A bare control board stands upright at the back of a desktop machine, within reach of pupils' hands. It needs a guard over its component side.

- The board is 72 × 62 mm. Four round standoffs, 6.5 mm in diameter and tapped M3, stand on a 63 × 54 mm rectangle about its centre and end 22 mm above it.
- Two motor drivers on the board run warm for hours, with no fan. Air must rise past them and get out.
- Leads leave over the board's upper and lower edges, so the guard stays open at the sides.
- Fingers that reach in from behind must be kept off the parts. The board works at 12 V.
- A technician removes the guard with a screwdriver.

Quantity: 100 a year, at low cost.

Since the sides stay open and the standoffs already set the height, the guard can be a flat sheet. I cut it by laser from 2 mm black acrylic, which needs no tool and no finishing.

At 74 × 64 mm it overhangs the board by 1 mm all round, with 3 mm corner radii. Four 3.4 mm holes match the standoffs. The narrowest rim beside them is 3.3 mm.

Seven upright slots, 3 × 22 mm, let warm air out: together about 450 mm². They are too narrow for a finger. At 7 mm pitch, 4 mm of acrylic remains between them, so the sheet isn't weakened to thin strips. The row sits 8 mm above the centre.

The holes and slots are cut before the outline, while the sheet still holds the piece in place.

CAD program (OpenSCAD, mm):

```openscad
// Controller cover, drawn lying flat about the board's centre: Y is up when it is mounted, and z = 0 lies on the standoffs.

$fn = 96;

M3_CLEAR = 3.4;
BOARD_HOLES = [63, 54];
COVER = [74, 64];
COVER_R = 3;
COVER_T = 2;
VENT = [3, 22];
VENT_PITCH = 7;
VENTS = 7;
VENT_Y = 8;
BOARD_POINTS = [for (x = [-1, 1], y = [-1, 1]) [x * BOARD_HOLES[0] / 2, y * BOARD_HOLES[1] / 2]];

module rounded_rectangle(size, r) {
    offset(r) square([size[0] - 2 * r, size[1] - 2 * r], center = true);
}

module vent() {
    hull()
        for (y = [-1, 1])
            translate([0, y * (VENT[1] - VENT[0]) / 2]) circle(d = VENT[0]);
}

module cover() {
    linear_extrude(COVER_T)
        difference() {
            rounded_rectangle(COVER, COVER_R);
            for (p = BOARD_POINTS)
                translate(p) circle(d = M3_CLEAR);
            for (i = [0 : VENTS - 1])
                translate([(i - (VENTS - 1) / 2) * VENT_PITCH, VENT_Y]) vent();
        }
}

cover();
```
